Design the floor and sides of a 2U rack unit, 8.5 kg complete, hung from ears near its front; indoors, 4,000 a year. Datum: middle of the underside at the ear face; x right, y back, z up, mm.

Outside 442 × 86.1, y 0–245. The floor also carries the front panel, x −175.5 to 14, out to y −10.

- Flush M3, floor: x 23.65/106.95/124.35/207.65, y 193; −150/−81/0, y −1.5; −150/0/150, y 236.5; 14.95/115.65/216.35, y 4.
- Flush M3, sides: y 50/108/200, z 77.6; y 236.5, z 28/58; left only, y 8.5, z 28/58.
- Ears, M4: y 12/29, z 9.55/76.55; repeated 58 and 116 further back.
- Wall tabs 8 × 1: x 16.65/113.95/117.35/214.65, y 22/120.
- Clinch hardware: Ø4.2 at x −168.5/−69/6.5, y 22/69; Ø4 at (−101.5,85), (−101.5,139), (−200,45), (−200,100), (−60,155); Ø5 at (−40,135).

One U of 1 mm galvanised steel gives floor and sides with two bends and no corner joints. At 4,000 a year a turret punch makes the many holes without a dedicated die; powder coat follows, with threads and earth contacts masked.

The ears need threads in thin sheet and nothing proud outside. I draw M4 collars inward, which gives 2.1 mm of thread. The weight acts about 120 mm behind the ear face: 83 N × 120 / 2 = 5,000 N·mm a side, or roughly 75 N across rows 67 mm apart. All three ear positions get the same four collars.

M3 seats are countersunk 0.7 deep, so undercut heads lie flush. Wall slots are 8.4 × 1.4, for 0.4 mm of total play.

The seat at x 216.35 reaches 219.15, while the bend begins at 219. It is drilled after folding.

The model, in FreeCAD:

```python
"""Tray."""

import FreeCAD as App
import Part
from FreeCAD import Vector

LEFT = Vector(-1, 0, 0)
DOWN = Vector(0, 0, -1)
WIDTH, HEIGHT, DEPTH = 442, 86.1, 255
SHEET = 1
PANEL_LEFT, PANEL_RIGHT, PANEL_Y = -175.5, 14, -10
SIDE = WIDTH / 2
MID = HEIGHT / 2
REAR = PANEL_Y + DEPTH
EAR_HOLES_Y = (12, 29)
EAR_HOLES_Z = 33.5
EAR_SETBACKS = (58, 116)
LID_TABS_Y = (50, 108, 200)
SCREW_IN = 8.5
SIDE_SCREWS_Z, PANEL_SCREWS_X, REAR_SCREWS_X = (28, 58), (-150, -81, 0), (-150, 0, 150)
COUNTERSINK = {3: (5.6, 0.7), 4: (7.3, 1.4)}  # across and deep, for undercut heads
COLLAR = {3: 1, 4: 1.1}  # height of a tapped collar
MODULE_W = 95.5
BAY_X = (65.3, 166)
BAY_PLAY = 0.4
BAY_HALF = MODULE_W / 2 + BAY_PLAY
BAY_POST, POSTS_X = (4.6, 8), [BAY_X[0] + (i - 0.5) * (BAY_X[1] - BAY_X[0]) for i in range(3)]
WALL_TABS_Y = (22, 120)
WALL_SLOT = (1.4, 8.4)
LUG_HOLE = 6.5
FOOT_Y = 193
BIG_AT = [(-136.5, 72), (-72, 72), (-72, 52.4)]
BIG_STUDS = 44
TERMINALS_X = -81
TERMINAL_HOLES = [(TERMINALS_X + x, y) for x in (-87.5, 12, 87.5) for y in (22, 69)]
SHUNT_Y = 112
CONTACTOR_SPAN = 26
CONTACTOR_FEET = 54
FEED_X = BIG_AT[0][0] + BIG_STUDS / 2
CONTACTOR_X = FEED_X + CONTACTOR_SPAN / 2
EARTH_STUD = (-200, 45)
RETURN_STUD = (-40, 135)
SADDLES = [
    App.Placement(Vector(-189, 100, 0), App.Rotation()),
    App.Placement(Vector(-60, 166, 0), App.Rotation(Vector(0, 0, 1), 90)),
]
SADDLE_REACH = 11


def seat(x, y, z, out):
    """Where a fastener bears; its head looks along out."""
    return Vector(x, y, z), out


WALL_SCREWS_X = [x + s * (BAY_HALF - LUG_HOLE) for x in BAY_X for s in (-1, 1)]
WALL_SLOTS = [(x + s * (BAY_HALF + SHEET / 2), y) for x in BAY_X for s in (-1, 1) for y in WALL_TABS_Y]
CONTACTOR_STUDS = [(CONTACTOR_X, SHUNT_Y + s * CONTACTOR_FEET / 2) for s in (-1, 1)]
SADDLE_STUDS = [tuple(place.multVec(Vector(-SADDLE_REACH, 0, 0)))[:2] for place in SADDLES]
FOOT_SEATS = [seat(x, FOOT_Y, 0, DOWN) for x in WALL_SCREWS_X]
PANEL_FLOOR_SEATS = [seat(x, PANEL_Y + SCREW_IN, 0, DOWN) for x in PANEL_SCREWS_X]
PANEL_SIDE_SEATS = [seat(-SIDE, SCREW_IN, z, LEFT) for z in SIDE_SCREWS_Z]
POST_FLOOR_SEATS = [seat(x, BAY_POST[1] / 2, 0, DOWN) for x in POSTS_X]
REAR_FLOOR_SEATS = [seat(x, REAR - SCREW_IN, 0, DOWN) for x in REAR_SCREWS_X]
REAR_SIDE_SEATS = [seat(s * SIDE, REAR - SCREW_IN, z, Vector(s, 0, 0)) for s in (-1, 1) for z in SIDE_SCREWS_Z]
LID_SIDE_SEATS = [seat(s * SIDE, y, HEIGHT - SCREW_IN, Vector(s, 0, 0)) for s in (-1, 1) for y in LID_TABS_Y]
EAR_HOLES = [(y + back, MID + z) for y in EAR_HOLES_Y for z in (-EAR_HOLES_Z, EAR_HOLES_Z) for back in (0, *EAR_SETBACKS)]


def channel(width, z, radius):
    """Block as long as the tray, with its two long bottom edges rounded."""
    block = Part.makeBox(width, REAR, HEIGHT, Vector(-width / 2, 0, z))
    edges = [
        e for e in block.Edges
        if abs(e.CenterOfMass.x) > width / 2 - 1 and e.CenterOfMass.z < z + 1
    ]
    return block.makeFillet(radius, edges)


def floor_holes(points, d):
    return [Part.makeCylinder(d / 2, SHEET, Vector(x, y, 0)) for x, y in points]


def countersinks(body, seats, d=3, t=SHEET):
    across, deep = COUNTERSINK[d]
    tools = []
    for point, out in seats:
        tools.append(Part.makeCone(across / 2, across / 2 - deep, deep, point, -out))
        tools.append(Part.makeCylinder(across / 2 - deep, t - deep, point - out * deep, -out))
    return body.cut(tools)


def collars(body, points, d=3, t=SHEET):
    """Tapped collars, drawn inward from both sides."""
    depth = t + COLLAR[d]
    seats = [seat(s * SIDE, y, z, Vector(s, 0, 0)) for s in (-1, 1) for y, z in points]
    body = body.fuse([Part.makeCylinder((d + t) / 2, depth, point, -out) for point, out in seats]).removeSplitter()
    return body.cut([Part.makeCylinder(d / 2, depth, point, -out) for point, out in seats])


drilled = True

# Bent sheet, with an inside radius of one thickness
tray = channel(WIDTH, 0, 2 * SHEET).cut(channel(WIDTH - 2 * SHEET, SHEET, SHEET))
lip = Part.makeBox(PANEL_RIGHT - PANEL_LEFT, -PANEL_Y, SHEET, Vector(PANEL_LEFT, PANEL_Y, 0))
tray = tray.fuse(lip).removeSplitter()

slot_x, slot_y = WALL_SLOT
tray = tray.cut(
    [Part.makeBox(slot_x, slot_y, SHEET, Vector(x - slot_x / 2, y - slot_y / 2, 0)) for x, y in WALL_SLOTS]
    + floor_holes(TERMINAL_HOLES, 4.2)  # M3 clinch standoffs
    + floor_holes([*CONTACTOR_STUDS, EARTH_STUD, *SADDLE_STUDS], 4)  # M4 clinch studs
    + floor_holes([RETURN_STUD], 5)  # M5 clinch stud
)

tray = countersinks(
    tray,
    FOOT_SEATS + PANEL_FLOOR_SEATS + PANEL_SIDE_SEATS + REAR_FLOOR_SEATS + REAR_SIDE_SEATS + LID_SIDE_SEATS,
)
tray = countersinks(tray, POST_FLOOR_SEATS if drilled else POST_FLOOR_SEATS[:2])
tray = collars(tray, EAR_HOLES, 4)

result = tray.removeSplitter()
Part.show(result)
```
